Rear cover of a 1433 mm tall robot, taken off for each service; 200 a year. Nothing wired may hang on it.

Datum: floor, midway between the drive wheels; y aft.

- It meets the front shell with a 1 mm gap along (y, z) = (0, 275), (−66, 935), (106, 1433), rounded at 700 mm. Half widths: 303 mm at z 380, 271 at 940, 219 at 1320.
- Below, a bumper rim slides at z 275. Ahead of y 60 a scanner looks out up to z 305.
- Its back is flat through y 184, z 985, leaning 5 degrees forward. From there (u, v): screen 268 × 476 mm; frame screws M4 at ±60, ±300; stop pod 76 × 112 mm at v 344; 18 mm buttons and socket at u 0 and ±45, v −350.
- Two more M4 screws at z 336, 120 degrees from the nose.
- A ceiling camera looks out at y 123, z 1429.
- Warm air leaves near the top. There a frame plate 160 mm wide, which takes the upper screws, lies against the cover's inside from about v 280 up.

A cover more than a metre tall, 200 times a year, is vacuum-formed from ABS, 3 mm thick as formed. The seam follows the body's widest line, so the shell opens toward it and draws off the tool.

The lower edge stands at z 278, 3 mm over the sliding rim. Ahead of y 60 it steps up to 305, which keeps the scanner's view free.

Since nothing wired may hang here, screen, pod, buttons and socket stay on the frame, and the shell only has openings for them. The screen gets 4 mm all round, the pod 1 mm, and each button a 25 mm hole. A blow on the stop therefore goes into the frame, not into 3 mm of plastic.

Six slots of 60 × 6 mm just below the pod let out the air, about 21 cm² in all. The frame plate behind covers 38 mm of each of the two uppermost, which leaves about 17 cm² open. The crown has an 18 mm port for the camera.

Four 4.5 mm holes in the back and two of 5.5 mm lower down take the screws. With those six out, the shell lifts away.

The part in CadQuery (millimetres):

```python
"""Rear shell. It carries nothing that is wired: buttons and socket stay on the frame when it comes off."""

import math
import cadquery as cq


def sin(degrees):
    return math.sin(math.radians(degrees))


def cos(degrees):
    return math.cos(math.radians(degrees))


def pairs(*points):
    """Each point and its mirror image across x = 0."""
    return [(side * x, *rest) for x, *rest in points for side in SIDES]


def corners(x, y):
    return pairs((x, -y), (x, y))


SIDES = (1, -1)  # left, right
CLEAR = {3: 3.4, 4: 4.5, 5: 5.5, 6: 6.6, 8: 9}  # clearance holes
BODY_ROWS = (
    (255, 312, -259, 2, 260, 158, 0.58),
    (380, 303, -253, -10, 234, 156, 0.73),
    (480, 293, -264, -20, 223, 146, 0.87),
    (580, 284, -274, -31, 226, 126, 0.95),
    (690, 278, -273, -42, 258, 100, 0.97),
    (810, 273, -260, -53, 298, 72, 0.97),
    (940, 271, -222, -48, 307, 46, 0.96),
    (1070, 267, -154, -19, 292, 28, 0.96),
    (1180, 258, -90, 19, 260, 24, 0.96),
    (1260, 244, -42, 46, 216, 24, 0.95),
    (1320, 219, -4, 67, 186, 24, 0.93),
    (1364, 184, 25, 82, 166, 23, 0.84),
    (1396, 142, 50, 93, 151, 19, 0.72),
    (1417, 96, 71, 100, 138, 14, 0.64),
    (1429, 50, 89, 105, 123, 8, 0.6),
    (1433, 18, 100, 106, 112, 3, 0.6),
)
FULL = 0.6  # fullness of the base's oval
BACK_LEAN = 5  # of the back
BACK = cq.Plane(origin=(0, 184, 985), xDir=(-1, 0, 0), normal=(0, cos(BACK_LEAN), sin(BACK_LEAN)))
LAND_EDGE_R = 10
SEAM, SEAM_R, SEAM_GAP = ((0, 275), (-66, 935), (106, 1433)), 700, 1  # y and z of the seam, on the widest line
TAB_BOND = 0.4
BRACKET_ANGLES = (120, -120)
BRACKET_LEAN = 2.5
BRACKET_UP = 20
REAR_WALL = 3
SKIRT_TOP = 275
SLIT_TOP = 305
NECK_Y = 60
REAR_LOW = SKIRT_TOP + 3  # the skirt slides under the rear shell
SCREEN_ROOM, OPENING_R = 4, 6  # round each screen in its shell
REAR_SCREEN = (268, 476)
REAR_SCREWS = corners(60, 300)
POD_V = 344
POD_FLANGE = (76, 112, 14)
POD_GAP = 1
PORTS = [(-45, -350), (0, -350), (45, -350)]
PORT_ROOM = 25
VENTS, VENT = pairs((72, 262), (72, 274), (72, 286)), (60, 6)
CROWN_PORT_Y, CROWN_PORT_Z, CROWN_PORT_D, CROWN_SLOPE = 123, 1429, 18, 27
BODY_DECK_Z = 311
BODY_DECK_T = 5
FLOOR = BODY_DECK_Z + BODY_DECK_T  # what the upper frame stands on
CROWN_PORT = cq.Plane(
    origin=(0, CROWN_PORT_Y, CROWN_PORT_Z), xDir=(1, 0, 0), normal=(0, sin(CROWN_SLOPE), cos(CROWN_SLOPE))
)


def quarters(half, front, mid, back, flank, full):
    """The left half of a plan outline, from the front to the back."""
    curves = (
        [(0, front), (full * half, front), (half, mid - flank), (half, mid)],
        [(half, mid), (half, mid + flank), (FULL * half, back), (0, back)],
    )
    return [cq.Edge.makeBezier([cq.Vector(*p) for p in curve]) for curve in curves]


def ring_through(points):
    edge = cq.Edge.makeSpline(points, periodic=True, parameters=list(range(len(points) + 1)))
    return cq.Wire.assembleEdges([edge])


def skin(wall=0):
    """The solid lofted through plan outlines, or the room inside its wall."""
    rings = []
    if not wall:
        for z, *row in BODY_ROWS:
            left = [edge.positionAt(k / 10, mode="parameter") for edge in quarters(*row) for k in range(10)]
            points = [(p.x, p.y) for p in left] + [(0, row[3])] + [(-p.x, p.y) for p in left[:0:-1]]
            rings.append(ring_through([cq.Vector(x, y, z) for x, y in points]))
        return cq.Solid.makeLoft(rings)
    outside = max(skin().Faces(), key=lambda face: face.Area())
    u0, u1, v0, v1 = outside._uvBounds()
    for v in (k / 90 for k in (0, 1, 2, 3, 4.5, *range(6, 91, 3))):
        points = []
        for k in range(80):
            normal, point = outside.normalAt(u0 + (u1 - u0) * k / 80, v0 + (v1 - v0) * v)
            normal = normal.normalized()
            if v == 0:  # the lowest ring stays in its plane
                normal = cq.Vector(normal.x, normal.y, 0) * (1 / (1 - normal.z**2))
            points.append(point - normal * wall)
        if v == 1:
            level = sum(p.z for p in points) / len(points)
            points = [cq.Vector(p.x, p.y, level) for p in points]
        rings.append(ring_through(points))
    return cq.Solid.makeLoft(rings)


def body_form(wall=0):
    """The body with the flat land of its back."""
    beyond = cq.Workplane(BACK).workplane(offset=-wall).box(800, 1060, 300, centered=(True, True, False))
    return (
        cq.Workplane(obj=skin(wall))
        .cut(beyond)
        .faces(cq.selectors.ParallelDirSelector(BACK.zDir))
        .edges()
        .fillet(LAND_EDGE_R - wall)
    )


def behind_seam(gap=SEAM_GAP / 2):
    """All that lies behind the seam."""
    (y0, z0), (y1, z1), (y2, z2) = SEAM
    low, high = 2 * z0 - z1, 2 * z2 - z1
    outline = [(2 * y0 - y1, low), (y1, z1), (2 * y2 - y1, high), (600, high), (600, low)]
    return (
        cq.Workplane("YZ")
        .polyline([(y + gap, z) for y, z in outline])
        .close()
        .extrude(600, both=True)
        .edges(cq.selectors.NearestToPointSelector((0, y1 + gap, z1)))
        .fillet(SEAM_R)
    )


def in_shell(room, start, way):
    """Where a ray meets the inside of the shell, and the outward normal there."""
    start, way = cq.Vector(*start), cq.Vector(*way)
    ray = cq.Edge.makeLine(start, start + way * 600).intersect(room.val())
    point = max((vertex.Center() for vertex in ray.Vertices()), key=lambda p: p.dot(way))
    wall = max(room.faces().vals(), key=lambda face: face.Area())
    return point, wall.normalAt(point)


def bracket_place(room, angle):
    """On the body deck at a shell's inner wall: y points inward."""
    point, normal = in_shell(room, (0, 0, FLOOR + BRACKET_UP), (sin(angle), -cos(angle), 0))
    place = cq.Plane(origin=(point.x, point.y, FLOOR), xDir=cq.Vector(0, 0, 1).cross(normal), normal=(0, 0, 1))
    return place.location * cq.Location((0, TAB_BOND, 0))


def rear_fixings(room):
    """On the outside of the rear brackets' legs, z pointing out."""
    on_leg = cq.Location((0, 0, BRACKET_UP), (1, 0, 0), 90 - BRACKET_LEAN)
    return [bracket_place(room, angle) * on_leg for angle in BRACKET_ANGLES]


def rounded(width, length, radius):
    return cq.Sketch().rect(width, length).vertices().fillet(radius).reset()


def screen_opening(screen):
    return rounded(screen[0] + 2 * SCREEN_ROOM, screen[1] + 2 * SCREEN_ROOM, OPENING_R)


def pod_outline(more=0):
    width, length, radius = POD_FLANGE
    return rounded(width + 2 * more, length + 2 * more, radius + more).moved(cq.Location((0, POD_V, 0)))


outside, room = body_form(), body_form(REAR_WALL)

shell = (
    outside.intersect(behind_seam())
    .cut(cq.Workplane(origin=(0, 0, REAR_LOW - 100)).box(800, 800, 200))
    .cut(room)
)

# the slit runs on to the neck
shell = shell.cut(cq.Workplane(origin=(0, NECK_Y - 100, SLIT_TOP - 50)).box(800, 200, 100))

openings = (
    cq.Workplane(BACK)
    .workplane(offset=-REAR_WALL - 1)
    .placeSketch(screen_opening(REAR_SCREEN), pod_outline(POD_GAP))
    .extrude(2 * REAR_WALL)
)
holes = (
    cq.Workplane(BACK)
    .workplane(offset=-REAR_WALL - 1)
    .pushPoints(REAR_SCREWS)
    .circle(CLEAR[4] / 2)
    .pushPoints(PORTS)
    .circle(PORT_ROOM / 2)
    .pushPoints(VENTS)
    .slot2D(*VENT)
    .extrude(2 * REAR_WALL)
)
shell = shell.cut(openings).cut(holes)

shell = shell.cut(cq.Workplane(CROWN_PORT).cylinder(16, CROWN_PORT_D / 2))
for fixing in rear_fixings(room):
    shell = shell.cut(cq.Workplane(cq.Plane(fixing)).cylinder(16, CLEAR[5] / 2))

result = shell
```
